- Stop button of a drone's radio: a thumb must find it without looking.
- Datum: top of the switch's button, z = 0, on the key's axis, z toward the thumb.
- Switch: button 3.5 across, 0.25 travel, 3.5 N. Its 6 x 6 body begins at z = -1.5.
- Radio's face: inner side at z = 1.3, outer at z = 3.3. The hole is 9.6 across and flares to 13.6 over the outer 0.8 mm.
- The key goes in from behind and must not fall out forwards or hold the switch down.
- Handled indoors; 10,000 a year.

Finding it blind decides the top. The top rises from 0.7 mm above the face near its rounded rim to 1 mm, a raised centre adds 0.8 mm, and a small dimple in that marks the middle.

The body is 9.2 mm across, which leaves 0.2 mm all round in the hole. A flange 11.2 mm across and 1 mm thick keeps it behind the face. The flange ends at z = 1.0, 0.3 mm short of the inner side, so the face never presses the key onto its switch.

It is injection moulded in ABS. Solid, it would be a thick lump that sinks as it cools, so it is hollowed to a 1.1 mm skirt under a roof of 1.4 mm, or 2.2 mm at the raised centre. A central post, 2.2 mm across, is left to press the 3.5 mm button on its axis. Where the post meets the raised centre the key is still thickest, and a slight sink may show above it; that would mostly deepen the dimple, which does no harm.

The model, in FreeCAD:

```python
"""Round key."""

import FreeCAD as App
import Part
from FreeCAD import Vector

FRONT = (14, 11.5, 7.5, 4, 8, 3.5, 45, ((28.9, 106), (13.3, 77), (13.3, 38), (69.1, -3)))
FIELD_Z = FRONT[1]
RADIO_BOARD_T = 1.6
RADIO_BOARD_Z = 1.6
RADIO_BOARD_TOP = RADIO_BOARD_Z + RADIO_BOARD_T
KEY_FLANGE = 1
KEY_WALL = 1.1
ROUND_KEY_D = 9.2
TACT_H = 5
KEY_Z = RADIO_BOARD_TOP + TACT_H

KEY_H = FIELD_Z + 1 - KEY_Z

r = ROUND_KEY_D / 2
section = [(0, 0), (1.1, 0), (1.15, KEY_H - 1.4), (r - KEY_WALL - 0.05, KEY_H - 1.4), (r - KEY_WALL, 0), (r + 1, 0), (r + 1, KEY_FLANGE), (r, KEY_FLANGE), (r - 0.05, KEY_H - 0.3),
           (2.8, KEY_H), (2.3, KEY_H + 0.8), (0, KEY_H + 0.8)]
wire = Part.makePolygon([Vector(x, 0, z) for x, z in section + section[:1]])
key = Part.Face(wire).revolve(Vector(0, 0, 0), Vector(0, 0, 1), 360)
rim = [e for e in key.Edges if abs(e.CenterOfMass.z - (KEY_H - 0.3)) < 1e-3]
key = key.makeFillet(0.7, rim)

# thumb dimple
dimple = Part.makeBox(2.2, 2.6, 1, Vector(-1.1, -1.3, KEY_H + 0.4))
dimple = dimple.makeFillet(0.6, [e for e in dimple.Edges if e.BoundBox.ZLength > 0.5])
key = key.cut(dimple)

result = key
Part.show(result)
```
